Backbone of a hand-held stereo card viewer: it carries the eyepiece at one end and a sliding card holder on the rest. Positions run from the eyepiece end, on the centreline.

- Eyepiece board on top, 0 to 13 mm, with a flat foot 72 mm wide. Two 2 mm screws come up into it at 6 mm, 24 mm each side.
- Upright divider on top, 13 to 90.5 mm, up to 18 mm wide.
- Handle hinge underneath. Its 2.5 mm screws pass up into the divider at 40 and 66 mm.
- Card holder: a groove 32.5 mm wide, with 5 mm between its floor and the spring below. Its centre travels from 103.5 to 232 mm, and the spring bears 23 mm before and behind it. It slides off the far end.
- Load: a careless 10 N press on the far end.
- Heated rooms, with seasonal damp.
- 30,000 a year.

The holder rubs on this piece for life, so I choose maple, routed from planed board with the grain lengthwise, then varnished.

The holder's range and its spring's reach set the length: 232 + 23 = 255 mm. Thickness is the 5 mm that the holder leaves. The tongue is 32 mm wide in the 32.5 mm groove, because a damp season can swell it by about 0.45 mm.

The 10 N press bends the tongue most at its root, 93 mm from the eyepiece end: 10 x 162 / (32 x 5²/6) = 12 MPa, low for maple.

The eyepiece end is 76 mm wide and supports the whole 72 mm foot. From there the edges sweep down to the tongue in tangent curves. The tightest hollow has a 20 mm radius, so an ordinary cutter follows it in one pass. The screws pass through clearance holes of 2.2 and 2.7 mm and pull the upper pieces down tight.

The model, in CadQuery:

```python
"""Rail."""

import cadquery as cq

BODY_SCREW, BRACKET_SCREW = (2, 16), (2.5, 20)
CLEAR = {2: 2.2, 2.5: 2.7}
RAIL_L, RAIL_T, HEAD_W, TONGUE_W = 255, 5, 76, 32
RAIL_EDGE = [(0, HEAD_W / 2, 1), (-27, HEAD_W / 2, 50), (-47, 31, 60), (-69, 27, 35), (-87.5, TONGUE_W / 2, 20), (-RAIL_L, TONGUE_W / 2, 1)]
RAIL_SCREW_X, RAIL_SCREW_Y = -6, 24
HINGE_X = -53
EAR_PITCH = 26


def rounded(corners):
    """A face with a radius of its own at each corner."""
    points = [c[:2] for c in corners]
    outline = cq.Sketch().polygon(points + points[:1])
    for x, y, radius in corners:
        if radius:
            outline.reset().vertices(cq.selectors.NearestToPointSelector((x, y, 0))).fillet(radius)
    return outline.reset()


def both_sides(corners):
    return corners + [(x, -y, radius) for x, y, radius in reversed(corners)]


rail = (
    cq.Workplane("XY")
    .placeSketch(rounded(both_sides(RAIL_EDGE)))
    .extrude(-RAIL_T)
    .pushPoints([(RAIL_SCREW_X, RAIL_SCREW_Y), (RAIL_SCREW_X, -RAIL_SCREW_Y)])
    .hole(CLEAR[BODY_SCREW[0]])
    .pushPoints([(HINGE_X - EAR_PITCH / 2, 0), (HINGE_X + EAR_PITCH / 2, 0)])
    .hole(CLEAR[BRACKET_SCREW[0]])
)

result = rail
```
